- Receives the foot of a hand-held test tube and drags it round a 4.5 mm orbit, up to 50 times a second. Tubes are 8 to 30 mm across, conical or round.
- Datum: top of the post that carries it, z = 0; mm.
- Post: 20 across, with a flat 9.2 from the axis and a round groove 0.5 deep at z -5. It is free down to z -8.5, where a collar 24.5 across begins.
- Stiff core, moulded beforehand and built in: a disc 25 across and 2 thick on the post's top, with notches in its rim, and a 15 mm spigot below it.
- Comes off by hand for washing, with under 40 N; must not turn or lift in use.
- Below: the housing's top at z -6.5, with a 47 mm seal to be sheltered. The seal's rim reaches z -4 at a radius of about 21. When pressed, the cup tilts 2.2° about a line 45 in front of its axis, at z -32.
- Light, since its mass shakes the machine.
- 8,000 a year.

The tube must be gripped by friction, and the cup must stretch over its post, so it is TPE, moulded over the stiff core. The core's notches key the two together, and the disc passes a push straight to the post.

Tubes differ too much for a fitted hole. An open dish, 28 mm across at the mouth, 20 mm at the floor and 8 mm deep, is meant to take them all by the tip.

The socket is 0.25 mm a side smaller than the post and copies its flat, so the cup can't turn. A bead snaps into the groove. I estimate just under 30 N to pull it off, still to be tested.

The skirt slopes out to about 63 mm across, which shelters the seal and sheds drips. Its edge is at z -2.5, 4 mm above the housing. The tilt lowers the rear edge by 75 × tan 2.2° = 2.9 mm, so about 1 mm is left.

The underside is hollow, to save mass and to clear the seal's rim.

The model, in CadQuery:

```python
"""Cup."""

import math

import cadquery as cq

DRAFT = 1
CARRIER_D = 20
CARRIER_FLAT = 9.2
SNAP_R = 9.5
SNAP_DOWN = 5
CUP_SKIRT_R, CUP_TOP_R, CUP_LOW, CUP_HIGH, CUP_EDGE_R = 33, 20.5, -2.5, 12.5, 1.5
BOWL_R, BOWL_FLOOR_R, BOWL_DEPTH = 14, 10, 8
CUP_HUB_R, CUP_SOCKET_L, CUP_GRIP, BEAD_R = 13.5, 8, 0.25, 0.9
CORE_R, CORE_T = 12.5, 2


def make_cup_core():
    notches = (  # notches that key the cup to it
        cq.Workplane("XY").polarArray(CORE_R, 0, 360, 6).circle(1.5).extrude(CORE_T)
    )
    return cq.Workplane("XY").circle(CORE_R).extrude(CORE_T).cut(notches)


def rounded(corners):
    """A polygon from rows of x, y and corner radius."""
    points = [c[:2] for c in corners]
    shape = cq.Sketch().polygon(points + points[:1])
    for x, y, r in corners:
        if r:
            shape.reset().vertices(cq.selectors.NearestToPointSelector((x, y, 0))).fillet(r)
    return shape.reset()


def socket_outline(z, spread):
    """The carrier's round with one flat, smaller by the grip and grown by spread, at height z."""
    r = CARRIER_D / 2 - CUP_GRIP + spread
    flat = CARRIER_FLAT - CUP_GRIP + spread
    y = math.sqrt(r**2 - flat**2)
    return (
        cq.Workplane("XY", origin=(0, 0, z))
        .moveTo(flat, -y)
        .threePointArc((-r, 0), (flat, y))
        .close()
        .val()
    )


floor = CUP_HIGH - BOWL_DEPTH
corners = [  # r, z, rounding
    (0, floor, 0), (BOWL_FLOOR_R, floor, 5), (BOWL_R, CUP_HIGH, 2), (CUP_TOP_R, CUP_HIGH, CUP_EDGE_R), (CUP_SKIRT_R, CUP_LOW, CUP_EDGE_R),
    (CUP_SKIRT_R - 5, CUP_LOW, 1), (CUP_HUB_R + 4, CUP_HIGH - 3, 1), (CUP_HUB_R + 1.5, CUP_HIGH - 3, 1),
    (CUP_HUB_R + 0.7, CORE_T, 0),  # hollow underside
    (CUP_HUB_R - 0.3, -CUP_SOCKET_L, 0.5), (0, -CUP_SOCKET_L, 0)]
cup = cq.Workplane("XZ").placeSketch(rounded(corners)).revolve(360, (0, 0, 0), (0, 1, 0))

# socket for the carrier, wider at its mouth
spread = CUP_SOCKET_L * math.tan(math.radians(DRAFT / 2))
socket = cq.Solid.makeLoft(
    [socket_outline(0, 0), socket_outline(-CUP_SOCKET_L, spread)], True
)
cup = cup.cut(cq.Workplane(obj=socket))
mouth = cup.faces("<Z").val().innerWires()[0]
cup = cup.newObject(mouth.Edges()).chamfer(0.8)

bead = (  # bead that snaps into the post's groove
    cq.Workplane("XZ")
    .moveTo(SNAP_R + BEAD_R - 0.1, -SNAP_DOWN)
    .circle(BEAD_R)
    .revolve(360, (0, 0, 0), (0, 1, 0))
)
cup = cup.union(bead).cut(make_cup_core())

result = cup
```
